- Turns the kingpin of a sweeper's steered wheel, 75° to each side, and must also limit that travel mechanically.
- Heights are from the top face of the upper kingpin bearing's inner ring.
- Kingpin: 35 mm, with a 10 × 8 key 28 mm long, centred at 18.75 mm. A lock nut bears down at 37.75 mm and must clamp the bearing through this part.
- Shaft seal for a 48 mm journal, from 3.75 to 11.75 mm.
- Pinion: 18 teeth, module 2, 20° pressure angle, axis 88 mm from the kingpin, teeth from 15.75 to 39.75 mm.
- Two fixed stop blocks, 8 mm thick, stand 55 mm to the left and right of the kingpin. Their front ends are level with its axis and their tops at 15.75 mm.
- Torque: 100 N m steady, 200 N m peak.
- 200 a year.

An 88 mm centre distance at module 2 leaves 70 teeth for this wheel, on a 140 mm pitch circle. At 200 N m the tooth force is 2.86 kN. On a 20 mm face the root stress is 2860 / (20 × 2 × 0.43) = 166 MPa. The key presses its slot harder, at about 210 MPa, which 42CrMo4 takes easily.

A hub 48 mm across reaches down from the toothed disc. It serves as the seal's journal, and its foot stands on the bearing ring, so the lock nut sets the bearings through the gear.

For the end stops, an M10 hole is tapped through the disc at 55 mm radius. A screw from below leaves its 16 mm head in the path of the blocks. It meets them at arccos(8/55) = 81.6°, which is 6.6° past each lock.

The blank is turned, the teeth are hobbed, and the keyway is cut in the 35 mm bore. The surface is blackened.

The model, in CadQuery:

```python
"""Steering gear, on the kingpin's axis. Here z counts up from the ground: the top face of the bearing's inner ring, from which the brief measures, lies at z = 430.25."""

import math
import cadquery as cq

KING_HIGH = 412
TAPER_T = 18.25
MODULE = 2
GEAR_TEETH = 70
GEAR_Z = 448
GEAR_W = 20
STEER_STOP_R = 55


def polar(r, angle, about=(0, 0)):
    return about[0] + r * math.cos(math.radians(angle)), about[1] + r * math.sin(math.radians(angle))


NUT_Z = GEAR_Z + GEAR_W


def teeth(count, z):
    """Involute teeth, pressure angle 20, with 0.15 of backlash; one tooth lies on +x."""
    pitch = MODULE * count / 2
    base, root, tip = pitch * math.cos(math.radians(20)), pitch - 1.25 * MODULE, pitch + MODULE
    involute = lambda r: math.degrees(math.tan(a := math.acos(min(1, base / r))) - a)
    half = lambda r: 90 / count - math.degrees(0.075 / pitch) + involute(pitch) - involute(r)
    radii = [root + (tip - root) * k / 4 for k in range(5)]
    sketch = cq.Workplane("XY", origin=(0, 0, z))
    for a in (360 * k / count for k in range(count)):
        sketch = (
            sketch.spline([polar(r, a - half(r)) for r in radii])
            .threePointArc(polar(tip, a), polar(tip, a + half(tip)))
            .spline([polar(r, a + half(r)) for r in radii[::-1]])
            .threePointArc(polar(root, a + 180 / count), polar(root, a + 360 / count - half(root)))
        )
    return sketch.wire()


hub = cq.Workplane("XY", origin=(0, 0, KING_HIGH + TAPER_T)).circle(24).extrude(GEAR_Z - KING_HIGH - TAPER_T)

part = (
    teeth(GEAR_TEETH, GEAR_Z)
    .extrude(GEAR_W)
    .union(hub)
    .faces(">Z")
    .workplane(origin=(0, 0, NUT_Z))
    .hole(2 * 17.54)
)
part = part.faces("<Z").edges().chamfer(0.5)
part = part.faces(">Z").edges(cq.selectors.RadiusNthSelector(0)).chamfer(0.5)

# keyway and steering stop hole
top = cq.Workplane("XY", origin=(0, 0, 400))
part = part.cut(top.center(20.8 / 2, 0).rect(20.8, 10).extrude(100))
part = part.cut(top.center(STEER_STOP_R, 0).circle(10 / 2).extrude(100))

result = part
```
